- Foot of a portable fire monitor: turns water from a horizontal inlet up into a rotating turret, and carries folding legs.
- Datum: floor under the turret axis; x toward the inlet.
- Turret: 76 mm socket from z 130, 22 deep, with an O-ring at z 147, bonded on with retaining compound; six M6 set screws at z 139, every 60° from 45°, back it up.
- Inlet: female G 2½ part, axis z 90, its end at x 143. Bore 65.
- Legs: M10 bolts at x −2, y ±41, below z 52; a disc closes the leg space at z 33.9. Open legs' tails stop 3.5 from the centre plane; folded legs also need stops.
- Leg locks: M18×1.5 at x −23.5, y ±49, seats at z 65.
- Strap ring, 8 mm bar, held by an 11.9 mm pin along y at x −82, z 63, its tip sliding between y −7 and 13.5; an M4 set screw from below, at y −23.5, stops it.
- Turret sweeps above z 135.
- 16 bar; jet 1.5 kN; strap 1.3 kN.
- 200 a year.

The water has to turn within a low, closed passage, and legs, locks and strap all want metal round it. That is one cored sand casting in A356, with 1.5° draft.

Between the 14 mm bottom plate and the turret there is little height, so the duct is a rounded square. It keeps close to the 3300 mm² of the 65 mm bore. The inlet end is a G 2½ male thread, 20 long; the top is a 75.9 mm stub with six notches, 2 mm deep, for the set screws. At 16 bar the water lifts the turret with 1.6 × π/4 × 75.9² = 7.2 kN. Retaining compound on the 2400 mm² below the O-ring holds 19 kN at 8 N/mm²; the screws in their notches only back it up.

The leg bolts need more thread than the plate holds, so 22 mm bosses rise to z 76 over blind M10 holes. A rib 7 mm wide runs down to z 33.9: open legs stop against it, folded ones against a bar at each end.

At the front, two 21 mm cheeks flank a 14 mm slot for the ring, with 10 mm between pin and slot floor.

The model, in build123d:

```python
"""Base."""

from bisect import bisect
from collections import namedtuple
from functools import cache
from itertools import accumulate
from math import copysign, cos, pi, radians, sin, tan
from build123d import *

BORE = 65
PIPE = 76
DRAFT = 1.5
G_MAJOR = 75.18
G_LENGTH = 20
G_RELIEF = 71.6
FINE_PITCH = 1.5
COARSE = {3: 0.5, 4: 0.7, 5: 0.8, 6: 1, 8: 1.25, 10: 1.5, 12: 1.75}
PLATE_D, PLATE_Z, PLATE_TOP = 142, 52, 66
COLUMN_D, FLOOR_Z = 78, 66
INLET_Z, NECK_END = 90, 143
COLLAR_Z = 130
DUCT = [  # x, half width, bottom, top, fullness above and below
    (-5, 37.5, 62, 128, 9, 3), (22, 37.5, 61, 128, 9, 3), (49, 37.5, 58, 129, 8, 2.8),
    (76, 37.5, 55, 133, 5, 2.5), (103, 37, 53, 131, 3, 2.2), (130, 34.5, 55.5, 124.5, 2, 2)]
DUCT_WALL = 5
BADGE_AT, BADGE_D, BADGE_H = (22, 104), 22, 1.5
RIB_HALF, RIB_FILLET, FRONT_BAR, REAR_BAR = 3.5, 8.5, (-65, -52), 55  # the rib and its front bar
EYE_X, EYE_Z, EYE_R, EYE_HALF, EYE_ROOT = -82, 63, 11, 28, -58
EYE_SLOT, EYE_FLOOR = 14, -66
PIN_D = 12
PIN_STOP_Y = -23.5
PIVOT_X, PIVOT_Y, PIVOT_BOSS, PIVOT_TOP = -2, 41, 22, 76
LEG_T = 8
LEG_PLAY = 0.2
LEG_HALF = 25
STOP_CORNER = 3
STOP_PLAY = 0.05
Leg = namedtuple("Leg", "length knee toe root_z open folded")  # the last two are its bearings from +X
FRONT = Leg(357, 105, 310, PLATE_Z - LEG_T - LEG_PLAY, 139, 180)
REAR = Leg(281, 76, 238, PLATE_Z - 2 * (LEG_T + LEG_PLAY), 60, 18)  # the far legs mirror the near ones
LEG_SHIM = 1.5  # chosen from none to 2.5 to suit the two plates, which are rolled 7.5 to 8.9 thick
RIB_Z = REAR.root_z - LEG_PLAY - LEG_SHIM
DISC_D = 140
LOCK_ARM = 23
LOCK_BEARING = (FRONT.open + FRONT.folded) / 2
LOCK_Z = 65
LOCK_D = 21
LOCK_THREAD = 18
STUB_D = 75.9
STUB_L = 22
STUB_SCREW_Z, STUB_SCREWS, STUB_FLAT = 9, 6, 2
PAN_SPIGOT_TURN = 45


def C(size):
    return chamfer, size


def R(size):
    return fillet, size


def outline(*corners, on=Plane.XZ):
    """A closed polygon; a corner's third entry, C() or R(), breaks it. On XZ it is a half section (r, z)."""
    with BuildSketch(on) as sketch:
        with BuildLine():
            Polyline([corner[:2] for corner in corners], close=True)
        make_face()
        for u, v, (finish, size) in (corner for corner in corners if len(corner) == 3):
            finish(sketch.vertices().sort_by_distance((u, v, 0))[0], size)
    return sketch.sketch


def pipe_male(z, way, length=G_LENGTH):
    """Corners of a male G2 1/2 end, from its shoulder at z to its tip."""
    return [(G_RELIEF / 2, z), (G_RELIEF / 2, z + way * 4), (G_MAJOR / 2, z + way * 5.8), (G_MAJOR / 2, z + way * length, C(1.6))]


Bore = namedtuple("Bore", "at along d depth tap pitch tap_depth sink flat ream", defaults=(0, 0, 0, 0, False, False))
UP, DOWN = (0, 0, 1), (0, 0, -1)


def tapped(at, along, size, length, pitch=None, through=False):
    pitch = pitch or COARSE[size]
    return Bore(at, along, round(size - pitch + 0.01, 1), length if through else length + 1.6 * pitch, size, pitch, length)


def polar(r, angle, z=0):
    return r * cos(radians(angle)), r * sin(radians(angle)), z


def radial(r, angle, z):
    """Mouth and direction of a hole that points at the Z axis."""
    return polar(r, angle, z), polar(-1, angle)


def drill(holes):
    for hole in holes:
        mouth = Plane(hole.at, z_dir=hole.along)
        add(Solid.make_cylinder(hole.d / 2, hole.depth + 1, mouth.offset(-1)), mode=Mode.SUBTRACT)
        if hole.tap:
            add(Solid.make_cylinder(hole.tap / 2, hole.tap_depth + 1, mouth.offset(-1)), mode=Mode.SUBTRACT)
        if hole.sink:
            add(Solid.make_cone(hole.sink / 2 + 1, hole.d / 2, (hole.sink - hole.d) / 2 + 1, mouth.offset(-1)), mode=Mode.SUBTRACT)


def screw_flats(flats, axis=UP):
    """Flat-bottomed notches across a round, `d` wide, in which set screws stand."""
    for flat in flats:
        mouth = Plane(flat.at, x_dir=axis, z_dir=flat.along)
        add(Solid.make_box(flat.d, 30, flat.depth + 1, mouth.shift_origin(mouth.from_local_coords((-flat.d / 2, -15))).offset(-1)), mode=Mode.SUBTRACT)


def along_x(z=0):
    """The plane of a half section (r, x) about an axis along X."""
    return Plane((0, 0, z), x_dir=(0, 1, 0), z_dir=(0, 0, -1))


def duct_section(x, half, z0, z1, above, below, wall):
    """A rounded-square outline across X that leans in from y = 0 by the draft."""
    mid, height, edges = (z0 + z1) / 2, (z1 - z0) / 2 - wall, []
    for side in (1, -1):
        fine = []
        for k in range(201):
            c, s = cos(k * pi / 200), sin(k * pi / 200) * (0 < k < 200)
            power = 2 / (above if c > 0 else below)
            y = (half - wall) * s**power
            fine.append(Vector(x, side * y, mid + (height - y * tan(radians(DRAFT))) * copysign(abs(c) ** power, c)))
        run = [0, *accumulate((b - a).length for a, b in zip(fine, fine[1:]))]
        spots = [(bisect(run, s := run[-1] * k / 12) - 1, s) for k in range(1, 12)]
        points = [fine[0], *(fine[i] + (fine[i + 1] - fine[i]) * ((s - run[i]) / (run[i + 1] - run[i])) for i, s in spots), fine[-1]]
        ways = [Vector(0, way * side, -tan(radians(DRAFT))).normalized() * (run[-1] / 12) for way in (1, -1)]
        edges.append(Edge.make_spline(points, ways, parameters=list(range(13)), scale=False))
    return Face(Wire(edges))


def stub_flats(turn, z):
    return [Bore(*radial(STUB_D / 2, turn + a, z + STUB_SCREW_Z), 6.2, STUB_FLAT) for a in STUB_ANGLES]


INLET_AXIS = Axis((0, 0, INLET_Z), (1, 0, 0))
STUB_TOP = COLLAR_Z + STUB_L
PIVOTS = [(PIVOT_X, side * PIVOT_Y) for side in (-1, 1)]
LOCKS = [(x + LOCK_ARM * cos(radians(LOCK_BEARING)), y + copysign(LOCK_ARM * sin(radians(LOCK_BEARING)), y)) for x, y in PIVOTS]
STUB_ANGLES = [360 * k / STUB_SCREWS for k in range(STUB_SCREWS)]
BASE_PIVOT_HOLES = [tapped((x, y, PLATE_Z), UP, 10, 18.2) for x, y in PIVOTS]
BASE_LOCK_SEATS = [Bore((x, y, PIVOT_TOP), DOWN, LOCK_D + 1, PIVOT_TOP - LOCK_Z, flat=True) for x, y in LOCKS]
BASE_LOCK_HOLES = [tapped((x, y, PLATE_Z), UP, LOCK_THREAD, PLATE_TOP - PLATE_Z + 1, FINE_PITCH, through=True) for x, y in LOCKS]
BASE_PIN_HOLE = Bore((EYE_X, -EYE_HALF, EYE_Z), (0, 1, 0), PIN_D, 2 * EYE_HALF + 1, sink=PIN_D + 1, ream=True)
BASE_STOP_HOLE = tapped((EYE_X, PIN_STOP_Y, PLATE_Z), UP, 4, EYE_Z - PLATE_Z - 4, through=True)
BASE_FLATS = stub_flats(PAN_SPIGOT_TURN, COLLAR_Z)


def rib_plan():
    """The tails of the open legs bear on the rib, and the edges of the folded ones on its two bars."""
    front, folded = PIVOT_Y - LEG_HALF - STOP_PLAY, radians(REAR.folded)
    rear = PIVOT_Y + STOP_CORNER + ((REAR_BAR + STOP_CORNER - PIVOT_X) * sin(folded) - LEG_HALF - STOP_CORNER - STOP_PLAY) / cos(folded)
    half = [(FRONT_BAR[0], front, R(STOP_CORNER)), (FRONT_BAR[1], front, R(STOP_CORNER)), (FRONT_BAR[1], RIB_HALF, R(RIB_FILLET)), (REAR_BAR, RIB_HALF, R(RIB_FILLET)),
            (REAR_BAR, rear, R(STOP_CORNER)), (PLATE_D / 2, rear)]
    with BuildSketch(Plane.XY.offset(RIB_Z)) as sketch:
        add(outline(*half, *[(x, -y, *rest) for x, y, *rest in half[::-1]], on=Plane.XY))
        Circle(DISC_D / 2, mode=Mode.INTERSECT)
    return sketch.sketch


def strap_fork():
    nose, sole, top = EYE_X - EYE_R, PLATE_Z - 3, EYE_Z + EYE_R
    with BuildPart() as fork:
        extrude(outline((nose, sole, R(8)), (EYE_ROOT, sole), (EYE_ROOT, top, R(5)), (nose, top, R(EYE_R))), EYE_HALF, both=True, taper=DRAFT)
    return fork.part


@cache
def base_body():
    """The base's outside as cast: plate, strap fork, pivot bosses, column, duct and neck."""
    fall = PLATE_D * tan(radians(DRAFT))
    with BuildPart() as body:
        extrude(outline((-PLATE_D, PLATE_Z), (PLATE_D, PLATE_Z), (PLATE_D, PLATE_TOP + 1.5 - fall), (0, PLATE_TOP + 1.5),
                        (-PLATE_D, PLATE_TOP + 1.5 - fall), on=Plane.YZ), PLATE_D, both=True)
        revolve(outline((0, PLATE_Z), (PLATE_D / 2, PLATE_Z), (PLATE_D / 2, PLATE_TOP - 3), (PLATE_D / 2 - 5, PLATE_TOP + 2), (0, PLATE_TOP + 2)), mode=Mode.INTERSECT)
        revolve(outline((0, PLATE_Z + 5), (COLUMN_D / 2, PLATE_Z + 5), (COLUMN_D / 2, COLLAR_Z - 1), (STUB_D / 2, COLLAR_Z - 1), (STUB_D / 2, STUB_TOP, C(1)), (0, STUB_TOP)))
        fillet(body.edges(Select.NEW), 4)
        add(strap_fork())
        split(bisect_by=Plane.XY.offset(PLATE_Z))
        with Locations([(x, y, PLATE_Z + 5) for x, y in PIVOTS]):
            add(pivot_boss())
        loft([duct_section(*row, 0) for row in DUCT])
        with BuildSketch(Plane.XZ), Locations(BADGE_AT):
            Circle(BADGE_D / 2 + 1)
        extrude(amount=DUCT[0][1] + BADGE_H, both=True, taper=DRAFT)
        revolve(outline((0, 106), (PIPE / 2 - 4, 106), (PIPE / 2, 116, R(20)), (PIPE / 2, NECK_END), *pipe_male(NECK_END, 1), (0, NECK_END + G_LENGTH), on=along_x(INLET_Z)), INLET_AXIS)
    return body.part


def pivot_boss():
    height = PIVOT_TOP - PLATE_Z - 5
    with BuildPart() as boss:
        revolve(outline((0, 0), (PIVOT_BOSS / 2, 0), (PIVOT_BOSS / 2, height - 4, R(4)), (0, height)))
    return boss.part


@cache
def base_room(past=1):
    """The waterway through the base, running past both mouths."""
    with BuildPart() as room:
        revolve(outline((0, FLOOR_Z), (BORE / 2, FLOOR_Z, R(14)), (BORE / 2, STUB_TOP + past), (0, STUB_TOP + past)))
        loft([duct_section(x, half - 0.5 * (x < 0), max(z0, FLOOR_Z - DUCT_WALL - x / 7), *rest, DUCT_WALL + 0.5) for x, half, z0, *rest in DUCT])
        revolve(outline((0, 104), (BORE / 2 - 4, 104), (BORE / 2, 116), (BORE / 2, NECK_END + G_LENGTH + past), (0, NECK_END + G_LENGTH + past), on=along_x(INLET_Z)), INLET_AXIS)
    return room.part


with BuildPart() as base:
    add(base_body())
    extrude(rib_plan(), PLATE_Z - RIB_Z)
    add(base_room(), mode=Mode.SUBTRACT)
    with Locations((EYE_FLOOR, 0, EYE_Z)):
        Box(4 * EYE_R, EYE_SLOT, 4 * EYE_R, align=(Align.MAX, Align.CENTER, Align.CENTER), mode=Mode.SUBTRACT)
    drill([*BASE_PIVOT_HOLES, *BASE_LOCK_SEATS, *BASE_LOCK_HOLES, BASE_PIN_HOLE, BASE_STOP_HOLE])
    screw_flats(BASE_FLATS)

result = base.part
```
